On a driverless vehicle a 20 mm steel beam tilts by 2.3 degrees each way on a fixed 20 mm pin, and this piece is the beam's hub, welded through it. Measured along the pin from the inboard lug's face, the beam lies from 6 to 26 mm and the outboard lug's face is at 51 mm. Two flanged bushes go in, one from each end: 23 mm outside, 20 mm long in the bore, with flanges 30 mm across and 1.5 mm thick; 1 mm of end play should remain. A base plate lies 22 mm below the pin's centre. The beam's lower edge is 10 mm below that centre, so the sleeve's seat in the beam is open at the bottom and the weld stops at that edge. The pin carries 4,100 N, and the sideways offsets of drive wheel and castor add a tilting moment of up to 103 N m. Make 100 a year.

Take the flanges and the play from the gap between the lugs, and 51 - 3 - 1 leaves a sleeve 47 mm long. The lead-in at each mouth leaves 18.3 mm of the bush backed, and the middles of these two lengths are 25.3 mm apart. The moment adds 103 / 0.0253 = 4,070 N to one bush's 2,050 N, and 6,120 N over 20 x 18.3 mm is 17 MPa, which is light for a composite bush.

I saw the sleeve from thick S355 tube, which welds to the beam without preheating at this size. The outside is 36 mm: that leaves a 6.5 mm wall round the bushes and 4 mm of air over the base plate.

Welding pulls a bore out of round. So the tube starts with a smaller bore and is reamed to 23 mm once it sits in the beam. A lead-in of 1.7 mm at 45 degrees at each mouth starts the bushes straight and makes room for their flanges. A formed bush has a fillet under its flange, which would ride on the edge of a common 0.5 mm lead-in and keep the flange from sitting flat. The mouth opens to 26.4 mm, so the 30 mm flange still sits on a ring 1.8 mm wide.

The part in CadQuery (millimetres):

```python
"""Rocker sleeve, the beam's hub.

z runs outboard along the pin from the sleeve's inboard end, which lies 2 mm from the inboard lug's face.
SLEEVE_Y gives both ends from the vehicle's middle.
"""

import cadquery as cq

SLEEVE_OD = 36
SLEEVE_Y = (181, 228)
BUSH_D = 23
BUSH_LEAD_IN = 1.7  # clears the fillet under a bush's flange

SLEEVE_L = SLEEVE_Y[1] - SLEEVE_Y[0]

result = (
    cq.Workplane("XY")
    .circle(SLEEVE_OD / 2)
    .circle(BUSH_D / 2)
    .extrude(SLEEVE_L)
    .faces("<Z or >Z")
    .edges(cq.selectors.RadiusNthSelector(0))
    .chamfer(BUSH_LEAD_IN)
)
```
